A walking robot's thigh is a pair of side plates, 94 mm apart inside, that hold the hip's drive block at the top and the knee's at the bottom, 305 mm between the two axes; with two legs that makes four plates a year. Each block meets the plate with two 6 mm dowels 40 mm apart and two M5 screws 20 mm apart between them, in a row centred 61.2 mm below the hip axis and 9.7 behind it for the upper block, 243.8 below and 9.7 in front for the lower, both rows tilted 9° with their front ends lower. Covers need 3.4 mm holes at 80 and 200 mm below the hip axis (44 and 38.5 in front) and at 84 and 190 (46.5 and 42 behind), cable clips take 4.8 mm holes at 142 and 208 below (32 and 30 behind), the next links' plates turn in the same plane and reach up to 50 mm from each axis toward the middle of the thigh, and each drive loads the pair with 106.9 N m.

The load is a couple in the plane of the plate, so a flat plate suits it: 5 mm 6061, cut by laser. A laser edge is too rough for a dowel, so the eight-hole pattern is split. The four dowel holes are reamed to 6 mm on the mill in one set-up, and the screw holes stay at 5.5 mm clearance.

Half of 106.9 N m over 40 mm is 1.34 kN a dowel. On 6 × 5 mm of plate that is 45 MPa, well under the alloy's yield. The thinnest metal between a dowel and an edge is the 4.3 mm above the rear upper one.

The outline is a tapering five-sided panel. It is about 106 mm wide near the hip, to reach the cover screws front and back, and 87 mm near the knee. Its ends stay more than 50 mm from both axes, clear of the turning plates. Every hole goes straight through, so the same plate serves all four places.

CAD program (CadQuery, mm):

```python
"""Thigh plate."""

import math
import cadquery as cq

THIGH = 305
CLEARANCE = {3: 3.4, 5: 5.5}
LUG_BACK = 7
THIGH_LUGS = [(-80, 51), (-200, 45.5)]
HAMSTRING_LUGS = [(-84, 53.5), (-190, 49)]
NEEDLE_WEB = 12
LEG_WEB = 56
PLATE = 5  # of the limbs
CLEVIS_DOWEL, CLEVIS_DOWEL_Y, CLEVIS_SCREW_Y, WEB_MIDDLE = 6, 20, 10, LEG_WEB + NEEDLE_WEB / 2
THIGH_LEAN = 9  # the two gearmotors pass each other
CLIP_HOLE = 4.8
CLIPS = [(32, -142), (30, -208)]


def clevis_holes(y):
    """Places (y, z) of the holes at y on either side of the hip's and the knee's clevis."""
    lean = math.radians(THIGH_LEAN)
    places = []
    for side in (y, -y):
        across = side * math.cos(lean) - WEB_MIDDLE * math.sin(lean)
        up = side * math.sin(lean) + WEB_MIDDLE * math.cos(lean)
        places += [(-across, -up), (across, up - THIGH)]
    return places


corners = [(-52, -58), (38, -50), (54, -57), (46, -243), (-41, -259)]
lug_screws = [(LUG_BACK - edge, z) for z, edge in THIGH_LUGS] + [(edge - LUG_BACK, z) for z, edge in HAMSTRING_LUGS]

plate = (
    cq.Workplane("YZ")
    .polyline(corners)
    .close()
    .extrude(PLATE / 2, both=True)
    .edges("|X and (not >Z)")
    .fillet(3)
    .edges("|X and >Z")
    .fillet(10)
)

result = (
    plate.copyWorkplane(cq.Workplane("YZ", origin=(PLATE / 2, 0, 0)))
    .pushPoints(clevis_holes(CLEVIS_SCREW_Y))
    .hole(CLEARANCE[5])
    .pushPoints(lug_screws)
    .hole(CLEARANCE[3])
    .pushPoints(clevis_holes(CLEVIS_DOWEL_Y))
    .hole(CLEVIS_DOWEL)
    .pushPoints(CLIPS)
    .hole(CLIP_HOLE)
)
```
